Top cover of a 2U rack battery case, removed only to reach wiring and fuses. Dimensions in mm: x from the centre plane, y back from the ears' front, z up from the bottom of the 2U space.

- Side walls: inner faces at x ±214.5, tops at z 80.5. Notches 10 wide and 2.5 deep are centred at y 158, 274, 390 and 506.
- Flat seats at z 85.3: a front rail from y 0 to 130, a central divider, a bulkhead from y 581 to 593, and a rear panel whose outer face is at y 640.
- Ledges beside the walls, up to y 40, block anything reaching down there.
- Two screw heads at y 9 stay uncovered.
- M3 threads below the seats: x ±204 and −3 at y 30; x −3 at y 95 and 355; x ±204, −28 and 66 at y 632.
- Nothing above z 88.
- Walls and cover are both painted.
- 120 V DC wiring lies below. The cover's earth wire ends at an M4 x 8 weld stud, a bought part, under the top at x −150, y 620.
- Indoors; handling loads only. 8,000 a year.

The cover closes the case and carries no battery weight, so 1.2 mm steel is enough, resting on the rail, divider, bulkhead and rear panel. A blank this large with few features suits the turret punch and brake at 8,000 a year; powder coat follows. The earth stud, which the program doesn't draw, is welded on before the coat and masked, since painted seats and screws are no sure earth.

The top lies at z 86.5. Skirts 10 mm deep go inside the walls with 0.4 mm of gap a side, which leaves room for powder on both faces. They overlap the walls by 4 mm. They start at y 45, behind the ledges, and only a flat tongue runs forward to y 18, clear of the two front screws.

Four bridges pressed out of each skirt sit in the wall notches and carry the edge between screws. Beside each is a 2.5 mm sight hole, centred on the wall's top edge: half a hole showing means that the cover is down.

Nine countersinks, 6.5 mm across, keep the M3 heads flush, so nothing catches on the unit above.

CAD program (FreeCAD, mm):

```python
"""Cover."""

import FreeCAD as App
import Part
from FreeCAD import Vector

BOTH = (1, -1)
HALF = 216
DEPTH = 640
TOP = 86.5
PAN_T, T = 1.5, 1.2  # the pan's sheet, and that of cover and inner panels
INSIDE = HALF - PAN_T
UNDER = TOP - T
WALL_TOP, SKIRT_X, SKIRT_END, SEAT_Z = 80.5, INSIDE - 0.4, 76.5, 78
SEAM_YS = [150 + 116 * k for k in range(4)]  # sight holes in the cover's skirt, each with a seating tab behind it
SEAT_BEHIND = 8
RAIL_W, COVER_Y, CORNER_X, SPINE_X = 42, 18, 204, -3
COVER_SCREW_Y = 30
REAR_SCREW_Y = 632
SPINE_SCREW_YS, REAR_SCREW_XS = (95, 355), (-CORNER_X, -28, 66, CORNER_X)
HEAD_D, HEAD_H = 6.5, 0.85  # flush screws with undercut heads, of no one make

COVER_SCREWS = [*[(x, COVER_SCREW_Y) for x in (-CORNER_X, SPINE_X, CORNER_X)], *[(SPINE_X, y) for y in SPINE_SCREW_YS],
                *[(x, REAR_SCREW_Y) for x in REAR_SCREW_XS]]
BRIDGE_L, BRIDGE_H = 9, 1.4


def rounded_block(half_x, top, radius):
    """Block from the skirts' end up to top, its two long upper edges rounded."""
    block = Part.makeBox(2 * half_x, DEPTH - RAIL_W - 3, top - SKIRT_END, Vector(-half_x, RAIL_W + 3, SKIRT_END))
    edges = [
        e for e in block.Edges
        if e.CenterOfMass.z > top - 0.01 and abs(e.CenterOfMass.x) > half_x - 0.01
    ]
    return block.makeFillet(radius, edges)


# Top and skirts, bent from one sheet
cover = rounded_block(SKIRT_X, TOP, 2 * T).cut(rounded_block(SKIRT_X - T, UNDER, T))

# Flat front strip, without skirts
front_x = SKIRT_X - 2 * T
front = Part.makeBox(2 * front_x, RAIL_W + 3 - COVER_Y, T, Vector(-front_x, COVER_Y, UNDER))
cover = cover.fuse(front)

# Sight holes through both skirts
sight_holes = [
    Part.makeCylinder(1.25, 2 * HALF, Vector(-HALF, y, WALL_TOP), Vector(1, 0, 0))
    for y in SEAM_YS
]
cover = cover.cut(sight_holes)

# Seating tabs, bridges pressed outwards from the skirts
for s in BOTH:
    for y in SEAM_YS:
        points = [
            (0, -BRIDGE_L / 2),
            (s * BRIDGE_H, BRIDGE_H - BRIDGE_L / 2),
            (s * BRIDGE_H, BRIDGE_L / 2 - BRIDGE_H),
            (0, BRIDGE_L / 2),
            (0, -BRIDGE_L / 2),
        ]
        outline = Part.makePolygon([Vector(s * SKIRT_X + px, y + SEAT_BEHIND + py, SEAT_Z) for px, py in points])
        bridge = Part.Face(outline).extrude(Vector(0, 0, WALL_TOP - SEAT_Z))
        cover = cover.fuse(bridge).cut(bridge.translated(Vector(-s * T, 0, 0)))

# Countersunk screw holes
for x, y in COVER_SCREWS:
    hole = Part.makeCylinder(HEAD_D / 2 - HEAD_H, TOP - SKIRT_END, Vector(x, y, SKIRT_END))
    head = Part.makeCone(HEAD_D / 2 - HEAD_H, HEAD_D / 2, HEAD_H, Vector(x, y, TOP - HEAD_H))
    cover = cover.cut(hole).cut(head)

result = cover.removeSplitter()
Part.show(result)
```
